A camera head turns by worm and wheel. If someone wrenches the cameras, the wheel must slip on its shaft at 4.5 N m. Design the hub that carries the wheel.

z runs along the shaft from the wheel's middle. The shaft is 27.97 mm, with a flat 8 mm wide and 1 mm deep at z = −10. The bronze wheel is 10 mm wide with a 37 mm bore. Over it go a 2 mm washer, its 35.3 mm hole closed by a flat 16.15 mm from the axis; a disc spring, 35.2 mm bore and 1.4 mm high at 950 N; and a nut M35 x 1, 7 mm high.

The worm leaves a radius of 24 mm within z = ±8. A home switch at radius 22, from z = −19 to −9.5, must see a 4 x 3 mm magnet that stays with the shaft. Greased, damp; 200 a year.

The wheel is clamped between a flange on the hub and the washer. Two faces at about 20 mm radius, greased at friction 0.12, give 2 × 950 × 0.12 × 0.02 = 4.56 N m, about 1% over the 4.5 asked.

The hub is turned from 303 stainless, which cuts well and won't rust to the wheel and change the slip. The bore is 28 mm. The flange is 45 mm across and stays inside the worm's 24 mm radius. The wheel runs on a 36.97 mm seat that stops at z = 4.5, half a millimetre short of the wheel's face, so the washer presses on the wheel and not on the hub.

Above it the M35 x 1 thread runs to z = 16, enough for washer, spring and nut. A flat 16 mm from the axis keys the washer, so a slipping wheel can't unscrew the nut; it leaves 2 mm of wall.

Below the flange a 40 mm collar has an M5 set screw over the shaft's flat at z = −10. Opposite, at z = −12, a 4.1 mm blind hole holds the magnet, 2 mm from the switch.

The model, in OpenSCAD:

```openscad
// Clutch hub.

$fn = 96;
eps = 1;

SEAT = 28;
FACE = 10;
HUB_D = 40;
HUB_Z = -15;
SET_Z = -10;
CLUTCH_D = 45;
CLUTCH_SEAT = 37;
CLUTCH_THREAD = 35;
CLUTCH_FLAT = 16;
CLUTCH_TOP = 16;
CLUTCH_STEP = FACE / 2 - 0.5;
SET_D = 5;
SET_DEPTH = 7;
MAGNET_D = 4.1;
MAGNET_DEPTH = 3;
MAGNET_Z = -12;
EDGE = 0.3;  // chamfer on the turned corners

// A turning profile of (radius, height), with chamfered corners.
module clutch_profile() {
    bore_r = SEAT / 2;
    hub_r = HUB_D / 2;
    flange_r = CLUTCH_D / 2;
    seat_r = (CLUTCH_SEAT - 0.03) / 2;
    thread_r = CLUTCH_THREAD / 2;
    flange_z0 = -FACE / 2 - 2;
    flange_z1 = -FACE / 2;

    polygon([
        [bore_r + EDGE, HUB_Z],
        [hub_r - EDGE, HUB_Z],
        [hub_r, HUB_Z + EDGE],
        [hub_r, flange_z0],
        [flange_r - EDGE, flange_z0],
        [flange_r, flange_z0 + EDGE],
        [flange_r, flange_z1 - EDGE],
        [flange_r - EDGE, flange_z1],
        [seat_r, flange_z1],
        [seat_r, CLUTCH_STEP - EDGE],
        [seat_r - EDGE, CLUTCH_STEP],
        [thread_r, CLUTCH_STEP],
        [thread_r, CLUTCH_TOP - EDGE],
        [thread_r - EDGE, CLUTCH_TOP],
        [bore_r + EDGE, CLUTCH_TOP],
        [bore_r, CLUTCH_TOP - EDGE],
        [bore_r, HUB_Z + EDGE]
    ]);
}

difference() {
    rotate_extrude() clutch_profile();

    // flat on the thread
    translate([CLUTCH_FLAT, -CLUTCH_D, CLUTCH_STEP])
        cube([CLUTCH_D - CLUTCH_FLAT, 2 * CLUTCH_D, CLUTCH_TOP - CLUTCH_STEP + eps]);

    // set screw
    translate([-HUB_D / 2 - eps, 0, SET_Z])
        rotate([0, 90, 0])
            cylinder(d = SET_D, h = SET_DEPTH + 2 * eps);

    // magnet for the home switch
    translate([HUB_D / 2 - MAGNET_DEPTH, 0, MAGNET_Z])
        rotate([0, 90, 0])
            cylinder(d = MAGNET_D, h = MAGNET_DEPTH + eps);
}
```
